- Datum: x along the screw from the slider's middle, y from the centre line, z from the module's back.
- Job: passes a ball nut's thrust to a vertical slider. Rated 360 N, peak 1.1 kN, both ways.
- Ball nut: 24 mm body, axis z 44, flange seat at x 10, four M4 on a 32 mm circle. The nut must be free to find its screw's line by 0.2 mm to any side before it is tightened.
- Slider: flat web at z 28, with M4 threads through 6 mm of web at x -14 and 4, y ±22. Its legs stand at y ±30.
- Access for the slider's screws is from the front only.
- A cover passes in front: z 64.5 within y ±24, falling to z 60.5 at y ±30.
- Indoors, 300 a year.

Between the web and the cover's lower edges there are 32.5 mm for a 24 mm nut, so the metal above and below the bore is thin. A block from z 28 to z 60 leaves 3.8 mm on each side of a 24.4 mm bore. I use C45, three times as stiff as aluminium, and blacken it. The 0.4 mm over the nut's diameter is the play that it needs to find the screw's line.

The nut has play in the bore, so the flange's seat alone sets its direction. The bore, the seat and the face that lies on the web are milled in one holding, with the seat square to that face. The slider's screws have play too, so the block is held flat against the flange while they are tightened. Then tightening the flange doesn't tilt the nut.

The block is 56 mm wide, 2 mm clear of each leg, and 30 mm long. At peak, 1.1 kN acts 16 mm above the web and tips the block with 18 N·m; the length gives it a heel against that. Four M4 screws pass from the front down to the web, with their heads sunk 8 mm so that nothing reaches the cover.

The model, in OpenSCAD:

```openscad
// Z nut bracket.

$fn = 96;

LEAD_IN = 0.5;  // chamfer on bores and spigots
NUT_PLAY = 0.4;  // a ball nut finds its screw's line in the bracket: its flange screws go in after carriage and bracket are tight
PITCH = 0.7;  // M4
CLEARANCE = 4.5;
COUNTERBORE = 8;

// ball nut
nut_d = 24;
circle_d = 32;
bolt = 4;
thread_depth = 11.5;

axis = 44;
nut_x = 10;

// bracket
length = 30;
width = 56;
low = 28;
high = 60;
corner_r = 1;

// screws to the slider
middle = -5;
along = 18;
across = 44;
sink = 8;

eps = 0.01;

function pair(pitch, middle = 0) = [middle - pitch / 2, middle + pitch / 2];

// Holes open toward +z at z = 0 and go down from there.
module hole(d, depth) {
    translate([0, 0, -depth])
        cylinder(d = d, h = depth + eps);
}

module clear(depth) {
    hole(CLEARANCE, depth + eps);
    hole(COUNTERBORE, sink);
}

module tapped(size, depth) {
    hole(size - PITCH, depth + 2 * PITCH);
    hole(size, depth);
}

// A bore with a lead-in.
module bored(d, depth) {
    hole(d, depth + eps);
    translate([0, 0, -LEAD_IN])
        cylinder(r1 = d / 2, r2 = d / 2 + LEAD_IN + eps, h = LEAD_IN + eps);
}

module bracket_outline() {
    translate([-width / 2, low])
        offset(r = corner_r)
            offset(delta = -corner_r)
                square([width, high - low]);
}

difference() {
    translate([nut_x - length, 0, 0])
        rotate([90, 0, 90])
            linear_extrude(height = length)
                bracket_outline();

    // seat of the nut
    translate([nut_x, 0, axis])
        rotate([0, 90, 0])
            bored(nut_d + NUT_PLAY, length);

    // Four holes on a bolt circle about the screw's axis.
    for (y = pair(circle_d / sqrt(2)), z = pair(circle_d / sqrt(2), axis))
        translate([nut_x, y, z])
            rotate([0, 90, 0])
                tapped(bolt, thread_depth);

    // slider
    for (x = pair(along, middle), y = pair(across))
        translate([x, y, high])
            clear(high - low);
}
```
